Each wheel motor of a small balancing robot needs a fixed base that holds its stator and bearings on the robot's body. With z outward along the axle from the robot's middle plane, the body offers a 39.4 mm bore and a face at z = 9, with screw pilots at radius 22.5 every 90 degrees from 45. Two 6 x 13 x 5 bearings lie between z = 9.6 and 20.5. The stator has a 16 mm bore and stands from z = 13 to 19, clocked by a 1.5 mm pin at radius 16.3 and -15 degrees. A driver board lies against z = 4.4 with its parts facing the motor, screw holes at radius 16.6 (30, 150 and 270 degrees) and three phase leads at radius 11.6 (166, 180 and 194). The wheel rim, 51.6 mm inside, starts at z = 10. The wheel brings 50 N at z = 18.8 and 0.09 N m; 600 are needed a year.

Two bearings this close together must share one axis, so the base is turned from aluminium 6061, with the tube and both bearing seats cut in one chucking. The seats are 12.99 mm for a press fit on the outer rings, against a 0.9 mm shoulder between them. The wheel's 50 N becomes 57 N on the outer bearing, and the tube's wall there is 1.5 mm.

Outside, the tube is 15.97 mm for the bonded stator, and an 18.4 mm step stops it at z = 13. The flange is 49.6 mm across, 1 mm clear of the rim all round, and 1.5 mm thick.

Behind it, a 39 mm spigot centres the base in the body. A well 28 mm wide and 4.6 deep gives room to the board's parts, and the ring left round it takes three M2 threads. The holes for phase leads and pin are drilled on the mill.

The part in build123d (millimetres):

```python
"""Motor base."""

import math
from build123d import *

CLEAR = 2.5
M2 = 2
EDGE = 0.3  # broken edges and lead-ins
BODY_HALF = 9
MOTOR_SCREW_R = 22.5
FLANGE_D, FLANGE_TOP = 49.6, 10.5
SPIGOT_D, WELL_D, SPIGOT_END = 39, 28, 4.4
TUBE_D, TUBE_STEP_D, TUBE_TOP = 15.97, 18.4, 20.5
BEARING_W = 5
SHIM_T = 0.3
WAVE_H = 0.3
BEARING_Z = (BODY_HALF + SHIM_T + WAVE_H, TUBE_TOP - BEARING_W)
BEARING_SEAT = 12.99
SHOULDER_D = 11.4
STATOR_Z = 13
SLOTS = 12
PIN_D = 1.5
PIN_R = 16.3
PIN_ANGLE = -180 / SLOTS
PHASE_R = 11.6
PHASE_ANGLES = (166, 180, 194)
PHASE_HOLE = 1.5
DRIVER_SCREW_R = 16.6
DRIVER_SCREW_ANGLES = (30, 150, 270)


def polar(r, angle):
    return r * math.cos(math.radians(angle)), r * math.sin(math.radians(angle))


def outline(plane, points):
    """A sketch of one closed polygon."""
    with BuildSketch(plane) as sketch:
        with BuildLine():
            Polyline(*points, close=True)
        make_face()
    return sketch.sketch


def turned(points):
    """Revolves a section of (radius, z) points about Z."""
    revolve(outline(Plane.XZ, points), Axis.Z)


MOTOR_SCREWS = [polar(MOTOR_SCREW_R, 45 + 90 * k) for k in range(4)]
DRIVER_SCREWS = [polar(DRIVER_SCREW_R, a) for a in DRIVER_SCREW_ANGLES]
PHASE_LEADS = [polar(PHASE_R, a) for a in PHASE_ANGLES]
STATOR_PIN = polar(PIN_R, PIN_ANGLE)

seat_r, tube_r, spigot_r = BEARING_SEAT / 2, TUBE_D / 2, SPIGOT_D / 2
with BuildPart() as base:
    turned([(WELL_D / 2, SPIGOT_END), (spigot_r - EDGE, SPIGOT_END), (spigot_r, SPIGOT_END + EDGE), (spigot_r, BODY_HALF), (FLANGE_D / 2, BODY_HALF),
            (FLANGE_D / 2, FLANGE_TOP), (TUBE_STEP_D / 2, FLANGE_TOP), (TUBE_STEP_D / 2, STATOR_Z), (tube_r, STATOR_Z), (tube_r, TUBE_TOP - EDGE), (tube_r - EDGE, TUBE_TOP),
            (seat_r + EDGE, TUBE_TOP), (seat_r, TUBE_TOP - EDGE), (seat_r, BEARING_Z[1]), (SHOULDER_D / 2, BEARING_Z[1]), (SHOULDER_D / 2, BEARING_Z[0] + BEARING_W),
            (seat_r, BEARING_Z[0] + BEARING_W), (seat_r, BODY_HALF + EDGE), (seat_r + EDGE, BODY_HALF), (WELL_D / 2, BODY_HALF)])
    for places, d in ((MOTOR_SCREWS, CLEAR), (DRIVER_SCREWS, M2), (PHASE_LEADS, PHASE_HOLE), ([STATOR_PIN], PIN_D)):
        with Locations(*places):
            Hole(d / 2)

result = base.part
```
